We hang a robot's hose bundle in a 5 mm shock cord, and the cord needs an eye to run through. The eye stands on a flat steel crossbar, 66 x 24 mm and 5 mm thick, which has two 5.5 mm holes 47 mm apart. Under the bar, midway between the holes, lies a mast 32 mm wide; anything below the bar has to clear it.

The opening above the bar should be at least 35 mm wide and 35 mm high, as the cord pulls through at a slant when the robot moves. It must have no edge that could cut the cord. Design for a 100 N pull at the top in any direction, over and over. The cord is threaded first, so the eye must go on afterwards with hand tools. It works among weld spatter. Make it for 300 robots a year.

A U of round wire has no edges, and its two ends drop straight through the crossbar's holes once the cord is in place. Nuts above and below the bar lock it at a set height.

The wire is 8 mm, so M8 threads are cut directly on the ends. The legs are 50 mm apart and joined by a half round of 25 mm radius. With the ends 10 mm below the bar, that leaves an opening 42 mm wide and 44 mm high above it. The lower nuts clear the mast by 1.5 mm each.

The hardest pull is square to the U. It acts 41 mm above the upper nuts, and each leg takes 2.1 N m at the root of its thread: 2100 / 26.5 mm³ = 79 MPa. Mild steel would hold a single pull, but not pulls over and over: its cut thread endures only 45 to 60 MPa to and fro. So the wire is tempered 42CrMo4. At 1000 MPa tensile strength, smooth wire endures about 500 MPa to and fro, and a cut thread divides that by three to four, to between 125 and 165 MPa. That is at least one and a half times what the thread carries. Its life under repeated pulls of that size is to be tested.

Wire of 5 mm with M5 ends would fit the bar's present holes, but its thread would carry 2100 / 6.4 mm³ = 330 MPa, at least twice what it endures, and crack at the upper nuts. The M8 ends need two 9 mm holes 50 mm apart, in place of the 5.5 mm ones at 47 mm. That change is asked of the crossbar's designer, and the hoop doesn't go on without it.

The straight legs are 38 mm long. They hold 24 mm of thread for the two nuts and the bar, and keep the thread out of the bend.

The part in FreeCAD (millimetres):

```python
"""Hoop. A U-bolt with M8 ends, which lie at z = 0, 10 below the crossbar's underside."""

import FreeCAD as App
import Part
from FreeCAD import Vector

HOOP_SPAN = 50  # the crossbar's two holes must come to this, at 9 mm
HOOP_WIRE = 8
HOOP_LEG = 38

half = HOOP_SPAN / 2
legs = [Part.makeCylinder(HOOP_WIRE / 2, HOOP_LEG, Vector(0, y, 0)) for y in (-half, half)]
section = Part.Face(Part.Wire(Part.makeCircle(HOOP_WIRE / 2, Vector(0, -half, HOOP_LEG))))
bend = section.revolve(Vector(0, 0, HOOP_LEG), Vector(-1, 0, 0), 180)
hoop = bend.multiFuse(legs)

result = hoop
Part.show(result)
```
